This piece shuts in a servo motor's encoder and carries its lead's outlet. Measure rearward from its open end, and angles from the lead side, anticlockwise as seen from the rear. A gasket 39.8 mm square and 1 mm thick meets that end, round a 35.7 mm plinth, and lies on a metal face 0.8 mm ahead of it; on the lead side it climbs a metal wedge 20 mm wide at the foot and 17 mm at the top, which reaches 5.0. Gasket and plinth are square-cornered at 45° and 225°, where two screw heads 5.6 mm across, 21 mm off the axis, reach 5.4. At 135° and 315° they are fully round, and this piece must be too, to leave the way to the motor's M4 mounting screws, 23 mm off the axis. Two M2.5 x 28 screws on a 35 mm circle at 60° and 240° enter metal at 6.0, with sealing washers 6.4 mm across. Inside, a board 34.6 mm across lies at 16.5, and the loop of its lead reaches 30. The board is notched to a radius of 3.5 mm round each of those two screws, and its ears at 25° and 205° reach 18.9 mm off the axis. The outlet covers 11 to 31 on the lead side, over a rubber grommet that is bonded to both and keeps the spray out. Its two tapping screws at 28.5, 5.2 mm either side of centre, reach 8 mm in from 18.1 mm off the axis, and the lead's 7.6 mm crimped ring dips under it, with five cores behind. The whole may be 42 mm square and end at 43. The air inside reaches 95 °C, hoses may spray it; make 30,000 a year.

A closed box with bosses, columns and a side window is a moulding. PBT-GF30 V0 stays stiff at 95 °C. It is 39.2 mm square, with two corners fully round, and 33 mm long, with 1.6 mm walls and 0.6° of draft.

Two columns run from the screw seats down to the metal at 6.0. They take the clamp force in compression and fix the gap at the rim, so the gasket's squeeze doesn't depend on torque. The washers sit in 6.5 mm pockets, and flared recesses open to the sides above them.

On the lead side the rim is notched to follow the wedge. A slide forms the outlet's features: a seat 4.2 mm wide for its foot, two pilot holes 8.5 mm deep in bosses, and a stepped window. The wide part of the window takes the lead's crimped ring and stops it if the lead is pushed. The narrow part, 5 mm wide, passes the cores.

The part in CadQuery (millimetres):

```python
"""Encoder cover. z = 0 is its mouth, and +x is the lead side.

BRACKET_Z, COVER_Z, LENGTH, PLATFORM_Z, SEAL_SEAT_Z and SIGNAL's z count from the motor's mounting face, 61.5 ahead of the mouth.
"""

import math
import cadquery as cq

MOUNT_ANGLES = (135, 315)
BODY, CORNER_R = 39, 4
BRACKET_Z = 60.7
COVER_Z = 61.5
LENGTH = 94.5
MOULD_DRAFT = 0.6
PLATFORM_Z = 67.5
LUG_FOOT, LUG_TOP, LUG_H, LUG_X = 20, 17, 5.8, 12.4
TAPPING_PILOT_D = 1.8
COVER, COVER_WALL, COVER_EDGE_R = 39.2, 1.6, 1.6
COVER_L = LENGTH - COVER_Z
COVER_PCD, COVER_ANGLES = 35, (60, 240)
RECESS_D, RECESS_DEEP, RECESS_FLARE, RECESS_BLEND = 6.5, 2.2, 32, 0.6
COLUMN_D = 5.6
COVER_HOLE_D = 2.8
SEAL_SEAT_DEEP = 1.5
SEAL_SEAT_Z = LENGTH - RECESS_DEEP - SEAL_SEAT_DEEP
OUTLET_SCREW_Z, OUTLET_SCREW_Y = 17.5, (-5.2, 5.2)  # from the outlet's front
FOOT_H = 2.6
FOOT_SEAT_W = 4.2
WINDOW_END_Z = 13.2
CRIMP_L = 3.5
CRIMP_PROUD = 0.8
CRIMP_PLAY = 0.05
SIGNAL = dict(z=72.5, base=20.7, cable=6, cable_x=4.6, lean=36, bush=3.2, crimp=5.5)
RING_WINDOW_Z, CORES_WINDOW_W = 1.9, 5  # in the cover; from the outlet's front
OUTLET_BOSS_X, OUTLET_BOSS_W, OUTLET_PILOT_DEEP = 8.6, 4.6, 8.5


def polar(radius, angle):
    return radius * math.cos(math.radians(angle)), radius * math.sin(math.radians(angle))


def on_circle(pcd, angles):
    return [polar(pcd / 2, angle) for angle in angles]


def level(z):
    return cq.Workplane("XY", origin=(0, 0, z))


def body_outline(across):
    """The body's section: square-cornered at 45 and 225 degrees, and fully round at 135 and 315."""
    half = across / 2
    radius = CORNER_R + half - BODY / 2
    outline = level(0).moveTo(half, 0)
    for side in (half, -half):
        straight = side - math.copysign(radius, side)
        outline = (
            outline.lineTo(side, straight)
            .tangentArcPoint((straight, side), relative=False)
            .lineTo(0, side)
            .threePointArc(polar(side, MOUNT_ANGLES[0]), (-side, 0))
        )
    return outline.close()


def foot_outline(width, x, z):
    """An outlet's foot, or its seat, round both screws."""
    return cq.Workplane("YZ", origin=(x, 0, z)).slot2D(OUTLET_SCREW_Y[1] - OUTLET_SCREW_Y[0] + width, width)


def lug_shape(gap, z):
    """The wedge on the lead side, which stands on the gasket face at z; grown by gap."""
    slope = (LUG_FOOT - LUG_TOP) / 2 / LUG_H
    foot = LUG_FOOT / 2 + gap * math.hypot(1, slope)
    top = foot - slope * (LUG_H + gap)
    return (
        cq.Workplane("YZ", origin=(LUG_X, 0, 0))
        .polyline([(-foot, z), (foot, z), (top, z + LUG_H + gap), (-top, z + LUG_H + gap)])
        .close()
        .extrude(BODY / 2)
    )


def screw_recesses(wall, reach):
    """The flared recesses for the cover's screws, open to the sides; grown by wall."""
    width = RECESS_D + wall
    return (
        level(COVER_L - RECESS_DEEP - wall)
        .pushPoints([(x, y + math.copysign(reach / 2, y)) for x, y in on_circle(COVER_PCD, COVER_ANGLES)])
        .slot2D(reach + width, width, 90)
        .extrude(RECESS_DEEP + wall, taper=-RECESS_FLARE)
    )


def cover_skin():
    screws = on_circle(COVER_PCD, COVER_ANGLES)
    screw_x = abs(screws[0][0])
    skin = body_outline(COVER).extrude(COVER_L, taper=MOULD_DRAFT)
    skin = skin.faces(">Z").edges().fillet(COVER_EDGE_R)
    skin = skin.cut(screw_recesses(0, 8))
    # the recesses' mouths in the sides; the blend runs on round their tops
    skin = (
        skin.edges()
        .filter(
            lambda edge: abs(edge.Center().y) > COVER_PCD / 2
            and edge.Center().z > COVER_L - RECESS_DEEP - 0.5
            and abs(abs(edge.Center().x) - screw_x) < 0.7 * RECESS_D
        )
        .fillet(RECESS_BLEND)
    )
    seats = level(SEAL_SEAT_Z - COVER_Z).pushPoints(screws).circle(RECESS_D / 2).extrude(SEAL_SEAT_DEEP)
    return skin.cut(seats)


def cover_room():
    """The inside, with the screws' columns, which seat on the metal at 6.0 and so set the gasket's squeeze"""
    deep, foot, seat = COVER_L - COVER_WALL, PLATFORM_Z - COVER_Z, SEAL_SEAT_Z - COVER_Z
    screws = on_circle(COVER_PCD, COVER_ANGLES)
    room = body_outline(COVER - 2 * COVER_WALL).extrude(deep, taper=MOULD_DRAFT)
    room = room.faces(">Z").edges().fillet(0.6)
    room = room.cut(screw_recesses(COVER_WALL, 8))

    columns = (
        level(foot)
        .pushPoints([(x, y + math.copysign(2, y)) for x, y in screws])
        .slot2D(4 + COLUMN_D, COLUMN_D, 90)
        .extrude(deep - foot, taper=-MOULD_DRAFT)
    )
    heads = (
        level(seat - COVER_WALL)
        .pushPoints(screws)
        .circle(RECESS_D / 2 + 1)
        .extrude(deep - seat + COVER_WALL, taper=-MOULD_DRAFT)
    )

    boss = SIGNAL["z"] + OUTLET_SCREW_Z - COVER_Z - FOOT_SEAT_W / 2 - 1.2
    boss_l = COVER / 2 - OUTLET_BOSS_X
    bosses = (
        level(boss)
        .pushPoints([(OUTLET_BOSS_X + boss_l / 2, y) for y in OUTLET_SCREW_Y])
        .rect(boss_l - 2, OUTLET_BOSS_W - 2)
        .offset2D(1)
        .extrude(deep - boss, taper=-MOULD_DRAFT)
    )
    web = (
        level(boss)
        .center(SIGNAL["base"] - FOOT_H - COVER_WALL + 3 / 2, 0)
        .rect(3, 2 * OUTLET_SCREW_Y[1])
        .extrude(deep - boss, taper=-MOULD_DRAFT)
    )
    return room.cut(columns).cut(heads).cut(bosses).cut(web)


def screw_holes():
    """The holes down the screws' columns, COVER_HOLE_D wide at the seals' seats."""
    foot, seat = PLATFORM_Z - COVER_Z, SEAL_SEAT_Z - COVER_Z
    return (
        level(foot)
        .pushPoints(on_circle(COVER_PCD, COVER_ANGLES))
        .circle(COVER_HOLE_D / 2 + (seat - foot) * math.tan(math.radians(MOULD_DRAFT)))
        .extrude(seat - foot, taper=MOULD_DRAFT)
    )


def cover_notch():
    return lug_shape(COVER_Z - BRACKET_Z, BRACKET_Z - COVER_Z)


def lead_window():
    """In the outlet's frame. Its wide part keys the crimp ring's flats; the slanted step to the cores' slot takes a push on the lead."""
    ring = level(RING_WINDOW_Z).box(
        8, SIGNAL["cable"] + 2 * (CRIMP_PROUD + CRIMP_PLAY), WINDOW_END_Z, centered=(True, True, False)
    )
    beyond = (
        cq.Workplane(cable_plane(SIGNAL))
        .workplane(offset=SIGNAL["crimp"] + CRIMP_L + CRIMP_PLAY)
        .rect(40, 40)
        .extrude(20)
    )
    cores = (
        cq.Workplane("YZ", origin=(0, 0, (SIGNAL["bush"] + WINDOW_END_Z) / 2))
        .rect(CORES_WINDOW_W, WINDOW_END_Z - SIGNAL["bush"])
        .extrude(-4)
        .edges("|X")
        .fillet(1)
    )
    return ring.cut(beyond).union(cores)


def cable_plane(size):
    """Square to the cable where it leaves the outlet; its normal points inward."""
    lean = math.radians(size["lean"])
    return cq.Plane(origin=(size["cable_x"], 0, 0), xDir=(0, 1, 0), normal=(-math.sin(lean), 0, math.cos(lean)))


outlet = SIGNAL["z"] - COVER_Z
floor = SIGNAL["base"] - FOOT_H
foot_seat = foot_outline(FOOT_SEAT_W, floor, outlet + OUTLET_SCREW_Z).extrude(FOOT_H, taper=-MOULD_DRAFT)
pilots = (
    cq.Workplane("YZ", origin=(floor, 0, outlet + OUTLET_SCREW_Z))
    .pushPoints([(y, 0) for y in OUTLET_SCREW_Y])
    .circle(TAPPING_PILOT_D / 2 + 0.03)
    .extrude(-OUTLET_PILOT_DEEP, taper=MOULD_DRAFT)
)
cover = (
    cover_skin()
    .cut(cover_room())
    .cut(screw_holes())
    .cut(cover_notch())
    .cut(lead_window().translate((SIGNAL["base"], 0, outlet)))
    .cut(foot_seat)
    .cut(pilots)
)

result = cover
```
